- The part that the key turns in a lever padlock: 190° and back, at up to 0.2 N m.
- Datum: its own axis; z = 0 on the body's joint, positive toward the key. At rest the key's bit points to −y. Sizes in mm.
- Front bearing: 6.35 hole above z = 6.1; below that a 13 bore for a wave washer, 12.6 × 10, which gives 15 N in a 0.8 gap.
- Rear bearing: 8.73 hole from z = −4.7 to −9.5.
- Cam: 1.52 thick, top at z = −3.2, bore 8.81 with a flat 3.48 from the axis on the +y side. It is soft-soldered to this part, must be driven without slip, and can press sideways with 1,040 N.
- Four levers between z = −2.5 and 3.8 rest with their edges 2.63 from the axis.
- Key: stem 2.1 × 3.4; collar stops at z = 8.5, tip at −9.5. The bit reaches 4.1 out, and its end, at z = −6.7, has a notch 1.3 wide and 1.7 high beside the stem.
- The key must go in one way up only and must not wobble.
- 2,000 a year, indoors.

This is a stepped shaft with a slot, so I turn it from free-cutting brass bar and mill the rest. Both journals come from one chucking to keep them in line: 6.28 mm in front and 8.65 mm behind, each with about 0.04 mm of clearance a side.

Between them a 5.2 mm neck lets the key's steps stand out and reach the levers. A 12.4 mm flange, with its top at z = 5.3, sets the washer's gap. A 10.4 mm shoulder locates the cam, and a flat 3.4 mm from the axis carries its torque. Soft solder fills the 0.08 mm of play round the journal and at the flat, so the cam cannot rock.

The key slot is 2.25 mm wide and open on one side only, so the key cannot enter upside down. At the far end a 4.1 mm hole holds the corners of the key's tip with 0.05 mm a side, which stops the wobble. A 0.8 mm bridge is left between that hole and the slot's open side. It stands in the notch of the bit, and a key without the notch does not go home.

The part in OpenSCAD (millimetres):

```openscad
// Rotor.

$fn = 96;

eps = 0.01;

HALF_T = 9.5;  // thickness of each half of the lock's body
CAM_TOP = -3.2;
NOSE_D = 6.28;
ROTOR_TOP = 8.5;
ROTOR_END = -9.1;
NECK_D = 5.2;
FLANGE_D = 12.4;
FLANGE_Z = 4.1;
FLANGE_TOP = 5.3;
SHOULDER_D = 10.4;
SHOULDER_Z = -2.6;
JOURNAL_D = 8.65;
FLAT_Y = 3.4;
SLOT_W = 2.25;
SLOT_TOP = 1.8;
PILOT_HOLE = 4.1;
// a bridge across the keyway, which stands in the notch at the bit's end and holds the key's tip
WARD_Y = -2.85;
WARD_Z = -5.6;
WARD_R = 0.8;
MOUTH_X = -2;
MOUTH_END = -4;
MOUTH_H = 2;
MOUTH_R = 0.4;
NIB_Y = [-0.9, 0.1];

// A piece turned about z; its outline runs from the axis and back to it.
module turned(outline) {
    rotate_extrude()
        polygon(concat(
            [[0, outline[0][1]]],
            outline,
            [[0, outline[len(outline) - 1][1]]]
        ));
}

module rounded(r) {
    offset(r = r) offset(delta = -r) children();
}

ROTOR = [
    [JOURNAL_D / 2 - 0.4, ROTOR_END],
    [JOURNAL_D / 2, ROTOR_END + 0.4],
    [JOURNAL_D / 2, CAM_TOP],
    [SHOULDER_D / 2, CAM_TOP],
    [SHOULDER_D / 2, SHOULDER_Z],
    [NECK_D / 2, SHOULDER_Z],
    [NECK_D / 2, FLANGE_Z],
    [FLANGE_D / 2, FLANGE_Z],
    [FLANGE_D / 2, FLANGE_TOP],
    [NOSE_D / 2, FLANGE_TOP],
    [NOSE_D / 2, ROTOR_TOP - 0.2],
    [NOSE_D / 2 - 0.2, ROTOR_TOP]
];

// the key's slot, as far as the ward
module slot() {
    translate([0, SLOT_TOP, WARD_Z + HALF_T])
        rotate([90, 0, 0])
            linear_extrude(FLANGE_D)
                rounded(WARD_R)
                    square([SLOT_W, 2 * HALF_T], center = true);
}

module keyway() {
    translate([0, WARD_Y - FLANGE_D / 2, 0])
        cube([SLOT_W, FLANGE_D, 2 * HALF_T], center = true);
}

module pilot() {
    translate([0, 0, WARD_Z + WARD_R])
        mirror([0, 0, 1])
            cylinder(d = PILOT_HOLE, h = HALF_T);
}

// the flat that drives the cam
module flat() {
    translate([-FLANGE_D / 2, FLAT_Y, CAM_TOP])
        mirror([0, 0, 1])
            cube([FLANGE_D, FLANGE_D, HALF_T]);
}

module mouth(low, high) {
    translate([MOUTH_X, high, ROTOR_TOP - MOUTH_H])
        linear_extrude(MOUTH_H + eps)
            rounded(MOUTH_R)
                translate([0, low - high])
                    square([-MOUTH_X, high - low]);
}

difference() {
    turned(ROTOR);
    slot();
    keyway();
    pilot();
    flat();
    for (span = [[NIB_Y[1], SLOT_TOP], [MOUTH_END, NIB_Y[0]]])
        mouth(span[0], span[1]);
}
```
